Each phase of a 125 A switch needs a part that clamps a stranded copper cable of up to 50 mm² against the back of a copper tongue, 9.7 mm wide and 3 mm thick, when an M6 × 16 set screw standing on the tongue's front is tightened to 4 Nm, or about 4 / (0.2 × 0.006) = 3,300 N. Measured from the tongue's front face, the part rests on a stop 17.8 mm behind, travels 9.7 mm forward and must stay behind a roof 16.3 mm in front; its plastic pocket is 13.8 mm wide and 10.3 mm long along the cable at 11.8 mm behind that face, and narrows by 0.5° on every side toward the front. The cable needs an opening of at least 10 × 10 mm, the switchboard is indoors, and with three in a unit the yearly need is 150,000.

A closed frame round tongue and cable keeps the 3,300 N within itself: the screw pushes on the tongue and draws the frame's floor forward against the cable. The window is 10.1 mm wide, 0.2 mm clear of the tongue on each side, and leaves 10.1 × 11 mm for the cable.

The head is 6 mm thick, which gives one diameter of M6 thread. Taken as a simply supported beam with the hole through it, it sees 3,300 × 10.1 / 4 / 21.6 = 386 MPa, so the steel is hardened and tempered. The 3.8 mm floor sees 361 MPa if the cable bears only in its middle. The two 1.5 mm legs carry 3,300 / 28.8 = 115 MPa.

All walls run straight along the cable's direction, so the frame can be pressed that way and sintered; the thread lies across it and is drilled and tapped afterwards. The head tapers from 13.1 to 12.5 mm, which leaves it more play where the pocket narrows to 13.3 mm.

CAD program (FreeCAD, mm):

```python
"""Terminal frame. A closed frame, with one diameter of M6 thread in its head."""

import FreeCAD as App
import Part
from FreeCAD import Vector

CABLE_H = 11
CAGE_W = 13.1
CAGE_L = 9.6
CAGE_T = 1.5
CAGE_HEAD = 6
CAGE_FLOOR = 3.8
STRAP_T = 3
CAGE_WINDOW = (-0.3, STRAP_T + CABLE_H)  # from the tongue's front


def upright(shape):
    """The edges of a prism that run along its full length in z."""
    return [e for e in shape.Edges if e.BoundBox.ZLength > CAGE_L / 2]


half = [
    (CAGE_W / 2 - 0.3, CAGE_WINDOW[0] - CAGE_HEAD),
    (CAGE_W / 2, CAGE_WINDOW[0] - 1),
    (CAGE_W / 2, CAGE_WINDOW[1] + CAGE_FLOOR),
]
CAGE = [(-u, v) for u, v in reversed(half)] + half

points = [Vector(u, v, -CAGE_L / 2) for u, v in CAGE]
frame = Part.Face(Part.makePolygon(points + points[:1])).extrude(Vector(0, 0, CAGE_L))
# The slight bends in the sides stay sharp
bend = CAGE_WINDOW[0] - 1
frame = frame.makeFillet(1, [e for e in upright(frame) if abs(e.CenterOfMass.y - bend) > 0.1])

window = Part.makeBox(
    CAGE_W - 2 * CAGE_T,
    CAGE_WINDOW[1] - CAGE_WINDOW[0],
    CAGE_L,
    Vector(CAGE_T - CAGE_W / 2, CAGE_WINDOW[0], -CAGE_L / 2),
)
window = window.makeFillet(0.6, upright(window))
frame = frame.cut(window)

thread = Part.makeCylinder(3, 3 * CAGE_HEAD, Vector(0, -1.5 * CAGE_HEAD, 0), Vector(0, 1, 0))
frame = frame.cut(thread)

result = frame
Part.show(result)
```
